- A grinder's table rolls on two rows of 12 mm steel balls. This part spaces the ten balls of one row evenly, 414 mm from first to last. It carries none of the table's weight.
- Heights are from the balls' centres. The balls run between two upright rails, 3 mm apart, with facing 90° vees whose roots are 8.5 mm from the row's centre line.
- The bed's rail stands on the way's floor, 12.5 mm down. The table's rail ends 9.5 mm down.
- The table travels 245 mm and the balls half as far. Pins at the way's ends leave 466 mm for the part's length.
- When the table is drawn off endways, taking its rail with it, part and balls must stay standing in the way. The balls are put in from above.
- Oil drips on it, and some grinding dust gets in.
- 120 a year, two to a machine.

Only a thin web fits between the rails, so the cage has three parts in section: a head between the vees, a 2.4 mm web in the 3 mm gap, and a foot.

The head is 8 wide and 6 high, centred on the balls, and clears the vees by about 1 mm. Ten pockets of 12.25 mm, 46 apart, are sunk into it from above. They are wider than the head, so the balls stand out 2 mm on each side to reach the rails, while the pocket's ends hold them fore and aft.

The foot is 2.4 high and reaches 9 mm from the row's centre line, into the 3 mm space between the table's rail and the floor. Without it the cage would fall over once that rail is gone.

At 436 mm long it keeps clear of the end pins. Acetal slides on the way's floor without scoring it and isn't harmed by oil. For 120 a year it is milled from strip; a mould this long wouldn't pay.

CAD program (build123d, mm):

```python
"""Ball cage. The balls drop into pockets in its head, which hold them on both sides; it stands on its foot when the table is off."""

from build123d import *

X = Vector(1, 0, 0)
Y = Vector(0, 1, 0)
Z = Vector(0, 0, 1)
CUT = Mode.SUBTRACT
RAIL_H = 22
VEE_H = 12.5
BALL_D = 12
CAGE_T = 2.4
BALLS = 10
BALL_PITCH = 46
CAGE_HEAD, CAGE_FOOT, CAGE_POCKET_D = (8, 6), (9, 2.4), BALL_D + 0.25  # the head's width and height; the foot's reach from the centre line, and height; the pockets' diameter


def facing(place, way):
    """A frame at place whose z points along way."""
    way = Vector(way)
    return Plane(origin=place, x_dir=Y if abs(way.X) > 0.5 else X, z_dir=way).location


def row(count, pitch):
    return [(k - (count - 1) / 2) * pitch for k in range(count)]


def block(xs, ys, zs, mode=Mode.ADD, r=0):
    """A box between the given limits; r rounds its upright edges."""
    with BuildSketch(Plane.XY.offset(min(zs))) as plan:
        with Locations((sum(xs) / 2, sum(ys) / 2)):
            Rectangle(abs(xs[1] - xs[0]), abs(ys[1] - ys[0]))
        if r:
            fillet(plan.vertices(), r)
    extrude(plan.sketch, abs(zs[1] - zs[0]), dir=Z, mode=mode)


def boss(d, places, way, length, mode=Mode.ADD):
    with Locations(*[facing(p, way) for p in places]):
        Cylinder(d / 2, length, align=(Align.CENTER, Align.CENTER, Align.MIN), mode=mode)


def drill(d, places, way, depth):
    boss(d, places, way, depth, CUT)


def both(half, middle=0):
    return middle - half, middle + half


CAGE_L, CAGE_SOLE = BALLS * BALL_PITCH - 24, 0.05 - VEE_H
CAGE_RELIEFS = [((side * CAGE_T / 2, side * BALL_D), both(CAGE_L), (low, -CAGE_HEAD[1] / 2)) for side, low in ((-1, -RAIL_H), (1, CAGE_SOLE + CAGE_FOOT[1]))]

width, height = CAGE_HEAD
with BuildPart() as cage:
    block(both(width / 2), both(CAGE_L / 2), (CAGE_SOLE, height / 2))
    block((0, CAGE_FOOT[0]), both(CAGE_L / 2), (CAGE_SOLE, CAGE_SOLE + CAGE_FOOT[1]))
    for relief in CAGE_RELIEFS:
        block(*relief, CUT)
    drill(CAGE_POCKET_D, [(0, y, -CAGE_POCKET_D / 2) for y in row(BALLS, BALL_PITCH)], Z, BALL_D)

result = cage.part
```
